Needed: the front stop for the sliding steel door of an ultracentrifuge's chamber, 400 a year. It also closes the front of the slot that the door runs in. Sizes are from the chamber's axis and the slot's floor.

- The slot lies between two steel plates 18 mm apart, which both end 146 mm in front of the axis. Rails close its sides, with inner faces 129 mm to left and right. Along each inner face runs a channel for the door's rollers, 8 mm deep and from 4 to 14.4 mm up, which is open at the front.
- The door is 256 mm wide and 11.8 mm thick. Its front edge must stop 122 mm in front of the axis. It arrives 0.8 mm above the floor, then sinks on to it.
- Two M6 screws pass down from the upper plate into threads in the lower one, 80 mm to each side and 134 mm in front.
- An inductive switch with an M8 x 1 barrel and lock nut senses the door from 0.2 mm, 112 mm to the right and 8 mm up.
- A hand may push the door with 150 N.
- Fragments of a burst rotor must not leave by this slot.

Two small blocks would stop the door, but they would leave the slot open to fragments. So I use one solid bar across the full width, 257 mm long between the rails, with 0.5 mm of play at each. A burst test has to show that it holds them.

A plain bar does not close the slot: at each end the rail's channel leaves a hole 8.5 mm wide and 10.4 mm high, by which fragments can leave. So each end has a tongue 8 mm long and 10 mm high, from 4.2 to 14.2 mm up and over the full 24 mm depth. It has 0.2 mm of play above and below, and 0.5 mm at its tip. The bar is 273 mm long overall and slides in from the front, and the burst test is for the bar with its tongues.

It is sawn from 25 x 20 mm C45 flat bar and milled to 24 x 18 mm, which is not a stock size. Its ends are then milled down to the tongues. The 18 mm height fills the slot, so the two M6 screws clamp plates and bar into one stack. The 24 mm depth reaches from the door's stop line to the plates' front edge and puts the 6.6 mm screw holes in the middle of the bar. The 150 N push is only 75 N a screw.

The switch's M8 x 1 thread runs right through from front to back. Turning the barrel sets the 0.2 mm gap from the front, and the lock nut holds it. The door therefore strikes the bar and never the switch. At 8 mm up, the switch faces the door's edge both before and after it sinks.

The edges are tumbled and the bar is nickel plated against rust.

The model, in FreeCAD:

```python
"""Front bar. The origin is in the middle of its underside, on the slot's floor and 134 mm in front of the chamber's axis; X runs to the right, Y to the rear."""

import FreeCAD as App
import Part
from FreeCAD import Vector

PLATE = (318, 292)
DOOR_Y = (-122, 147)
STROKE = 240
RAIL_X = 129
RAIL_H = 18
CHANNEL_DEPTH = 8
CHANNEL_Z = (4, 14.4)
TONGUE_PLAY = 0.2  # above and below
SKIRT_T = 4
BUFFER_T = 3
RAIL_Y = (-PLATE[1] / 2, DOOR_Y[1] + STROKE + SKIRT_T + BUFFER_T)
BAR_SCREWS = (-80, 80)
SWITCH_X = 112
SWITCH_Z = 8
DOWN = Vector(0, 0, -1)
AFT = Vector(0, 1, 0)

BAR_L, BAR_W = 2 * RAIL_X - 1, DOOR_Y[0] - RAIL_Y[0]
FULL_L, TONGUE_H = BAR_L + 2 * CHANNEL_DEPTH, CHANNEL_Z[1] - CHANNEL_Z[0] - 2 * TONGUE_PLAY

bar = Part.makeBox(BAR_L, BAR_W, RAIL_H, Vector(-BAR_L / 2, -BAR_W / 2, 0))
# a tongue at each end closes the rail's channel to fragments
tongues = Part.makeBox(FULL_L, BAR_W, TONGUE_H, Vector(-FULL_L / 2, -BAR_W / 2, CHANNEL_Z[0] + TONGUE_PLAY))
bar = bar.fuse(tongues).removeSplitter()

holes = [Part.makeCylinder(6.6 / 2, RAIL_H, Vector(x, 0, RAIL_H), DOWN) for x in BAR_SCREWS]
# the switch's hole is tapped, pitch 1: plain at its major diameter
holes.append(Part.makeCylinder(8 / 2, BAR_W, Vector(SWITCH_X, -BAR_W / 2, SWITCH_Z), AFT))

result = bar.cut(holes)
Part.show(result)
```
